A drive shaft in a pool cleaner runs in a ball bearing of 21 mm outside diameter, whose outer face is flush with the end of its housing. Something must keep the bearing in. It may touch only the outer ring, which is 1.1 mm wide at the face. A 16 mm collar on the shaft turns just outside the bearing. Two 2.9 mm screws with heads 2.4 mm high go into bosses 17 mm from the shaft's axis toward the wheel axle, and 9 mm to each side. The wheel's gear teeth sweep past 6.5 mm beyond the bearing's face. Spur gears give almost no thrust; allow 20 N for pulling the wheel off, which drags the shaft and its bearing outward. The part is wet with pool water but shaded by the wheel. 30,000 are needed a year.

The load is small and the place is shaded, so a flat ABS moulding 2.5 mm thick is enough. With the screw heads it stands 4.9 mm proud and leaves 1.6 mm to the wheel's teeth.

Its 18.8 mm hole covers the outer ring by 1.1 mm all round and clears the turning collar by 1.4 mm. The plate follows the bearing at 13 mm radius on one side and runs out to a square end with rounded corners on the other, where both screws sit; it is 34 by 26 mm in all. With the screws on one side only, the far edge is held by the plate's stiffness, which 20 N does not trouble.

The screw holes are 3.3 mm, free for a 2.9 mm thread. All features run straight through, so a plain two-part mould makes it.

The part in build123d (millimetres):

```python
"""Bearing keeper. It bears on the outer ring of the drive shaft's bearing.

The origin is in the middle of the wheel axle, which runs along x. The shaft's axis lies at y = -75,
the bearing's outer face at x = -107, and the wheel's teeth beyond it, toward -x.
"""

from collections import namedtuple
from build123d import *

WALL = 2.5
DRAFT = 0.6
Teeth = namedtuple("Teeth", "module count shift backlash dedendum", defaults=(0.1, 1.25))
WHEEL_PINION = Teeth(1.25, 10, 0.3, 0.1, 1.4)
RING = Teeth(1.25, 130, 0.3, 0.2, 1.4)
DRIVE_Y = -RING.module * (RING.count - WHEEL_PINION.count) / 2
OUTER_BEARING = (12, 21, 5)
SLEEVE_X = (-107, -64)
KEEPER_SCREWS, KEEPER_HOLE_D = [(-58, side * 9) for side in (-1, 1)], 18.8
Screw = namedtuple("Screw", "d length head height pilot")
SMALL_SCREW = Screw(2.9, 9.5, 5.5, 2.4, 2.3)
SIDE = Plane.YZ
ADD, CUT, KEEP = Mode.ADD, Mode.SUBTRACT, Mode.INTERSECT
FAR = 200
Via = namedtuple("Via", "u v")


def outline(*points):
    """A closed sketch. A Via point bends its edge into an arc; a third number rounds that corner."""
    edges = []
    for k, start in enumerate(points):
        after, next_after = points[(k + 1) % len(points)], points[(k + 2) % len(points)]
        if isinstance(after, Via):
            edges.append(Edge.make_three_point_arc(start[:2], tuple(after), next_after[:2]))
        elif not isinstance(start, Via):
            edges.append(Edge.make_line(start[:2], after[:2]))
    with BuildSketch() as sketch:
        add(Face(Wire(edges)))
        for corner in (p for p in points if len(p) == 3):
            fillet(sketch.vertices().sort_by_distance((*corner[:2], 0))[0], corner[2])
    return sketch.sketch


def discs(d, *centres):
    with BuildSketch() as sketch:
        with Locations(*centres or [(0, 0)]):
            Circle(d / 2)
    return sketch.sketch


def merged(*sketches, less=(), within=None):
    with BuildSketch() as sketch:
        add(sketches)
        if less:
            add(less, mode=CUT)
        if within:
            add(within, mode=KEEP)
    return sketch.sketch


def drafted(sketch, plane, start, end, angle=DRAFT):
    """The sketch extruded from start to end along the plane's normal; its sides lean in by the draft angle."""
    solids = []
    for face in sketch.faces():
        solid = Solid.extrude(face, (0, 0, abs(end - start)))
        if angle:
            solid = solid.draft([f for f in solid.faces() if abs(f.normal_at().Z) < 0.5], Plane.XY, angle)
        solids.append((solid if end > start else solid.mirror(Plane.XY)).moved(plane.offset(start).location))
    return Compound(solids)


def pad(sketch, plane, start, end, mode=ADD, angle=DRAFT):
    add(drafted(sketch, plane, start, end, angle), mode=mode)


def straight(sketch, plane, start, end, mode=ADD):
    extrude(plane.offset(start) * sketch, amount=end - start, dir=plane.z_dir, mode=mode)


r, (lug_y, lug_z) = OUTER_BEARING[1] / 2 + WALL, KEEPER_SCREWS[1]
with BuildPart() as part:
    pad(outline((DRIVE_Y, r), Via(DRIVE_Y - r, 0), (DRIVE_Y, -r), (lug_y + 4, -lug_z - 4, 3.5), (lug_y + 4, lug_z + 4, 3.5)), SIDE, SLEEVE_X[0],
        SLEEVE_X[0] - WALL)
    straight(merged(discs(KEEPER_HOLE_D, (DRIVE_Y, 0)), discs(SMALL_SCREW.d + 0.4, *KEEPER_SCREWS)), SIDE, -FAR, 0, CUT)

result = part.part
```
